In a small steering servo this gear turns the car's horn, and it rests on a fixed 5.12 mm post whose top is the datum for heights. An 11-tooth pinion (module 0.6, 20°) 9.5 mm away drives it at 11:21 between −1.0 and 2.7 mm, under its own 12.3 mm wheel at 3.1 mm; below, a separate 13.2 mm wheel on the pinion's axis reaches up to −3.6 mm; a sensor shaft, 3 mm with 1.8 mm flats, comes up through the post to 3.4 mm and must turn with it; a 6.0 mm bush guides it from 5.4 to 7.4 mm with an O-ring of 6 mm bore just above, and the horn, with a 25-tooth socket for 5.9 mm over the tips and a 2.3 mm thread-forming screw, sits between 9.1 and 13.0 mm. Fixed stops, more than 4.5 mm from the axis and from 3.1 mm up, must halt it at ±90°; side walls stand 6.9 mm out, stall torque is 0.34 N·m, and 100,000 a year are wanted.

One acetal moulding joins wheel, shaft, stop and spline, so no joint has to pass the torque. Acetal slides well on the post and in the bush.

The wheel has 21 teeth and is 13.22 mm across, just inside the walls. At stall its teeth carry 0.34 N·m / 6.23 mm = 55 N. I estimate 70 MPa at the root against 90, to be tested.

The 5.2 mm socket and the 5.92 mm journal each leave 0.08 mm of play. The journal is moulded without draft, as bush and O-ring both run on it. A tab, 2 mm wide and 5.5 mm in reach, meets the stops.

The sensor's key has 0.2 mm of play, which four small crush ribs take up near the shaft's tip. The horn screw's pilot is 2 mm wide and 6.5 mm deep. The spline round it is the thinnest section in torsion, at about 12 MPa. Three gates on the skirt below the wheel keep it round.

The model, in build123d:

```python
"""Output gear.

Z = 0 is its lower end, so the post's top, the datum for heights, is at Z = 3.
The constants ending in _Z or _TOP count from the servo's base instead; there the post's top is at 22.6.
"""

import math
from build123d import *

DRAFT = 0.5
SLOPE = math.tan(math.radians(DRAFT))
EDGE_R = 0.3
LEAD_IN = 0.3
FINE_LEAD = 0.15
DECK_Z = 17.8
STAGES = [(0.3, 20, (8, 0.45, 3.22, 2.2), (43, -0.75, 13.16, 12.28)),
          (0.3, 20, (8, 0.4, 3.2, 2.18), (43, -0.65, 13.18, 12.32)),
          (0.45, 25, (8, 0.22, 4.56, 3.16), (27, -0.8, 12.3, 11.1)),
          (0.6, 20, (11, -0.2, 7.7, 6.1), (21, -0.1, 13.22, 11.78))]
PASSING = 0.4
NEST_DEPTH = 0.2
GEAR1_HUB_H = 0.4
GEAR1_W = 1
GEAR2_W = 1.8
LAST_MESH_W = 3.7
GEAR1_Z = DECK_Z - NEST_DEPTH
GEAR2_Z = GEAR1_Z + GEAR1_HUB_H + GEAR1_W + PASSING
GEAR3_Z = GEAR2_Z + GEAR2_W + PASSING
OUTPUT_Z, SKIRT_D, SKIRT_H, OUTPUT_TOP = 19.6, 7.8, 1, GEAR3_Z + LAST_MESH_W
DISH_D, DISH = 8.6, 1
BUSH_BORE, SOCKET_D, JOURNAL_PLAY, STUB_TOP = 6, 5.2, 0.08, 22.6  # the two plain bearings; 0.05 of the play is left when hot
JOURNAL_D = BUSH_BORE - JOURNAL_PLAY
BUSH_Z = 28
SPLINE_TEETH, SPLINE_D, SPLINE_ROOT, SPLINE_Z, TIP_Z = 25, 5.9, 5.35, 31.7, 35.6  # 25T servo horn spline
HORN_PILOT, HORN_PILOT_DEPTH = 2, 6.5  # for a 2.3 mm thread-forming horn screw
TAB_W, TAB_R, TAB_TOP = 2, 5.5, BUSH_Z - 0.15  # its top meets the bush when the horn is pulled
KEY_PLAY, CRUSH_D, CRUSH, CRUSH_PITCH, CRUSH_Z, CRUSH_RAMP = 0.2, 0.5, 0.025, 1.4, 24.3, 0.8  # for the potentiometer's shaft
POT_SHAFT = 3
POT_FLATS = 1.8
POT_TOP = 26
UP = (Align.CENTER, Align.CENTER, Align.MIN)


def level(z):
    return Plane.XY.offset(z)


def drafted(sketch, amount, angle=DRAFT):
    """The sketch drawn out along Z; it narrows on its way, or widens if the angle is negative."""
    with BuildPart() as prisms:
        for region in sketch.faces():
            with BuildPart() as prism:
                extrude(region, amount, dir=(0, 0, 1))
                sides = [face for face in prism.faces() if abs(face.normal_at().Z) < 0.5]
                draft(sides, level(region.center().Z), angle if amount > 0 else -angle)
    return prisms.part


def gear_outline(z, module, pressure_angle, teeth, shift, tip_d, form_d):
    """Involute teeth whose flanks run without a notch into fully round roots; the first tooth points along +X."""
    alpha, step = math.radians(pressure_angle), 2 * math.pi / teeth
    base_r = module * teeth / 2 * math.cos(alpha)

    def involute(angle):
        return math.tan(angle) - angle

    def half_tooth(r):
        return (math.pi / 2 + 2 * shift * math.tan(alpha)) / teeth + involute(alpha) - involute(math.acos(min(base_r / r, 1)))

    def polar(r, angle):
        return r * math.cos(angle), r * math.sin(angle), 0

    flank = [(form_d + (tip_d - form_d) * part) / 2 for part in (0, 0.1, 0.25, 0.45, 0.7, 1)]
    rising, falling = (Edge.make_spline([Vector(polar(r, side * half_tooth(r))) for r in flank[::-side]]) for side in (-1, 1))
    tip = Edge.make_three_point_arc(rising @ 1, (tip_d / 2, 0), falling @ 0)
    root = Edge.make_tangent_arc(falling @ 1, falling % 1, polar(form_d / 2, step - half_tooth(form_d / 2)))
    with BuildSketch(level(z)) as outline:
        add(Face(Wire([edge.rotate(Axis.Z, 360 * k / teeth) for k in range(teeth) for edge in (rising, tip, falling, root)])))
    return outline.sketch


def wheel_outline(stage, z):
    module, pressure_angle, _, wheel = STAGES[stage]
    return gear_outline(z, module, pressure_angle, *wheel)


def bore(d, z0, z1, mouths=(), lead=LEAD_IN):
    """A hole along Z, with a lead-in at each of its ends that is named in mouths."""
    r = d / 2
    low = [(r + lead, z0), (r, z0 + lead)] if z0 in mouths else [(r, z0)]
    high = [(r, z1 - lead), (r + lead, z1)] if z1 in mouths else [(r, z1)]
    with BuildPart() as hole:
        with BuildSketch(Plane.XZ):
            Polygon((0, z0), *low, *high, (0, z1), align=None)
        revolve(axis=Axis.Z)
    return hole.part


def circles(builder, d, z):
    """The round edges of that diameter at that height."""
    return builder.edges().filter_by(GeomType.CIRCLE).filter_by(lambda e: abs(2 * e.radius - d) + abs(e.arc_center.Z - z) < 0.01)


def pot_key(z, play=0):
    with BuildSketch(level(z)) as key:
        Circle((POT_SHAFT + play) / 2)
        Rectangle(POT_SHAFT + 1, POT_FLATS + play, mode=Mode.INTERSECT)
    return key.sketch


wheel_top, spline_z, tip = OUTPUT_TOP - OUTPUT_Z, SPLINE_Z - OUTPUT_Z, TIP_Z - OUTPUT_Z
seat, web, journal_z = STUB_TOP - OUTPUT_Z, wheel_top - DISH, TAB_TOP - OUTPUT_Z
with BuildPart() as gear:
    # Dished wheel with a skirt below
    extrude(wheel_outline(3, SKIRT_H), wheel_top - SKIRT_H)
    add(bore(DISH_D, web, wheel_top, [wheel_top]), mode=Mode.SUBTRACT)
    Cylinder(SKIRT_D / 2, SKIRT_H, align=UP)
    fillet(circles(gear, DISH_D, web), EDGE_R)
    # Drafted hub, parallel journal for the bush and the seal, and stop tab
    with BuildSketch(Plane.XZ):
        Polygon((0, web), (JOURNAL_D / 2 + (journal_z - web) * 1.2 * SLOPE, web), (JOURNAL_D / 2, journal_z),
                (JOURNAL_D / 2, spline_z), (0, spline_z), align=None)
    revolve(axis=Axis.Z)
    with BuildSketch(level(web), mode=Mode.PRIVATE) as tab:
        Rectangle(TAB_R, TAB_W, align=(Align.MIN, Align.CENTER))
        Circle(TAB_R, mode=Mode.INTERSECT)
    add(drafted(tab.sketch, TAB_TOP - OUTPUT_Z - web))
    # Spline, with a lead-in for the horn
    with BuildPart():
        with BuildSketch(level(spline_z), mode=Mode.PRIVATE) as spline:
            corners = [(-0.42, SPLINE_ROOT), (-0.08, SPLINE_D), (0.08, SPLINE_D), (0.42, SPLINE_ROOT)]
            Polygon(*[Vector(d / 2, 0).rotate(Axis.Z, (k + part) * 360 / SPLINE_TEETH) for k in range(SPLINE_TEETH) for part, d in corners], align=None)
        add(drafted(spline.sketch, tip - spline_z))
        with Locations((0, 0, spline_z)):
            Cone(SPLINE_ROOT / 2 + 0.05 + tip - spline_z, SPLINE_ROOT / 2 + 0.05, tip - spline_z, align=UP, mode=Mode.INTERSECT)
    add(bore(HORN_PILOT, tip - HORN_PILOT_DEPTH, tip, [tip], lead=FINE_LEAD), mode=Mode.SUBTRACT)
    # Socket on the fixed post
    add(bore(SOCKET_D, 0, seat, [0], lead=0.2), mode=Mode.SUBTRACT)
    # Key for the potentiometer, with a lead-in
    key_end, rib_z = POT_TOP + 0.5 - OUTPUT_Z, CRUSH_Z - OUTPUT_Z
    extrude(pot_key(seat, KEY_PLAY), key_end - seat, mode=Mode.SUBTRACT)
    add(drafted(pot_key(seat, KEY_PLAY + 2 * LEAD_IN), LEAD_IN, 45), mode=Mode.SUBTRACT)
    # Four short, ramped ribs take up the play at the shaft's tip; they go on with about 20 N
    with Locations((0, 0, rib_z)), GridLocations(CRUSH_PITCH, POT_FLATS + CRUSH_D - 2 * CRUSH, 2, 2):
        Cylinder(CRUSH_D / 2, key_end - rib_z, align=UP)
        Cone(0.1, CRUSH_D / 2, CRUSH_RAMP, align=(Align.CENTER, Align.CENTER, Align.MAX))

result = gear.part
```
